Our aircraft's outer wings slide on and off. Two like blades per side carry the bending across the joint; please design the blade.

Datum is the outer wing's root, on the common middle height of both box spars. The centre wing ends 2 mm inboard. Its spar is 94 mm high inside, and free for 420 mm inward. The outer spar is 75 mm high inside and droops 1.7 degrees. Each blade lies close to a side wall.

M6 screws come down through the spars' top walls, 6 to 7 mm from that side wall's inner face: 60 and 360 mm in from the centre wing's end, and 60 and 285 mm out from the root. The blade stays in the outer wing, and must slide into the centre one by hand.

At 3.8 g the joint carries 6.3 kN m, shared by two blades. Mass counts. We make 160 a year.

Half the moment, 3.15 kN m, has to cross a kinked step between two box heights, so I cut the whole shape from 12 mm thick 7075-T6 plate. One milling set-up does it; the edge threads are drilled in a jig.

The blade is 93.5 mm high inboard and 74.5 outboard, 0.5 less than each box. The screws draw it up against the top walls, which takes out the play. It reaches 400 mm in and 320 mm out. Tapered ends help it find the spar, and 20 mm radii ease the step at the root.

The worst section is at the first outboard screw, 60 mm out. There 2.56 kN m on about 7,350 mm³ gives some 350 MPa, against about 500 at yield.

Four 50 mm holes inboard and four 36 mm holes outboard take out weight near mid-height. The posts between them, 20 and 14 mm wide, carry the shear.

CAD program (FreeCAD, mm):

```python
"""Joiner. Fills the height of both box spars, and is drawn against their top walls. The posts between its holes carry the shear.
The origin is at the outer wing's root, 7 mm below the middle height of the box spars; x runs outward, y up."""

import FreeCAD as App
import Part
from FreeCAD import Vector

WING_DROOP = 1.7
PANEL_GAP = 2
SPAR_Z = 7
BOX_SPAR = (100, 100)
BOX_WALL = 3
OUTER_BOX = (BOX_SPAR[0], 80)
OUTER_BOX_WALL = 2.5
JOINER, JOINER_PLAY, JOINER_IN, JOINER_OUT, JOINER_SCREWS, LOCK_SCREWS = 12, 0.5, 400, 320, (60, 285), (60, 360)  # a blade at each web
JOINER_THREAD, JOINER_HOLES = (6, 18), ((4, 50, 70), (4, 36, 50))  # inner and outer row of lightening holes: count, diameter, pitch
PITCH = {3: 0.5, 4: 0.7, 5: 0.8, 6: 1, 8: 1.25, 10: 1.5, 12: 1.75}
Y = Vector(0, 1, 0)
Z = Vector(0, 0, 1)


def bore(piece, at, along, d, depth):
    """Cuts a round hole into the piece that is being built."""
    return piece.cut(Part.makeCylinder(d / 2, depth, at, along))


def tapped(piece, at, along, d, depth):
    """A blind thread, drilled three pitches deeper."""
    piece = bore(piece, at, along, d, depth)
    return bore(piece, at, along, round(d - PITCH[d], 1), depth + 3 * PITCH[d])


def droop(y, z):
    """From an outer panel into the joiner, whose origin is the panel's root."""
    return App.Rotation(Z, -WING_DROOP).multVec(Vector(y, z, 0))


JOINER_TOP, JOINER_OUTER_TOP = SPAR_Z + BOX_SPAR[1] / 2 - BOX_WALL, SPAR_Z + OUTER_BOX[1] / 2 - OUTER_BOX_WALL

low, outer_low, inner = 2 * SPAR_Z - JOINER_TOP + JOINER_PLAY, 2 * SPAR_Z - JOINER_OUTER_TOP + JOINER_PLAY, -PANEL_GAP - JOINER_IN
outer = [droop(*p) for p in ((-6, outer_low), (JOINER_OUT - 15, outer_low), (JOINER_OUT, outer_low + 4), (JOINER_OUT, JOINER_OUTER_TOP - 4), (JOINER_OUT - 15, JOINER_OUTER_TOP), (-6, JOINER_OUTER_TOP))]
rows = (
    App.Placement(Vector(-PANEL_GAP - sum(LOCK_SCREWS) / 2, SPAR_Z, 0), App.Rotation()),
    App.Placement(droop(sum(JOINER_SCREWS) / 2, SPAR_Z), App.Rotation(Z, -WING_DROOP)),
)

plan = [
    Vector(inner, low + 4, 0), Vector(inner + 15, low, 0), Vector(-28, low, 0),
    *outer,
    Vector(-28, JOINER_TOP, 0), Vector(inner + 15, JOINER_TOP, 0), Vector(inner, JOINER_TOP - 4, 0),
]
blade = Part.Face(Part.makePolygon(plan + plan[:1])).extrude(Vector(0, 0, JOINER))
blade.translate(Vector(0, 0, -JOINER / 2))

# the upright edges at the root, where the blade bends
bends = [e for e in blade.Edges if abs(e.CenterOfMass.x) < 10 and abs(e.CenterOfMass.z) < 1]
blade = blade.makeFillet(20, bends)

for row, (count, d, pitch) in zip(rows, JOINER_HOLES):
    for i in range(count):
        at = row.multVec(Vector((i - (count - 1) / 2) * pitch, 0, -JOINER / 2))
        blade = bore(blade, at, Z, d, JOINER)

for y in LOCK_SCREWS:
    blade = tapped(blade, Vector(-PANEL_GAP - y, JOINER_TOP, 0), -Y, *JOINER_THREAD)
for y in JOINER_SCREWS:
    blade = tapped(blade, droop(y, JOINER_OUTER_TOP), droop(0, -1), *JOINER_THREAD)

result = blade
Part.show(result)
```
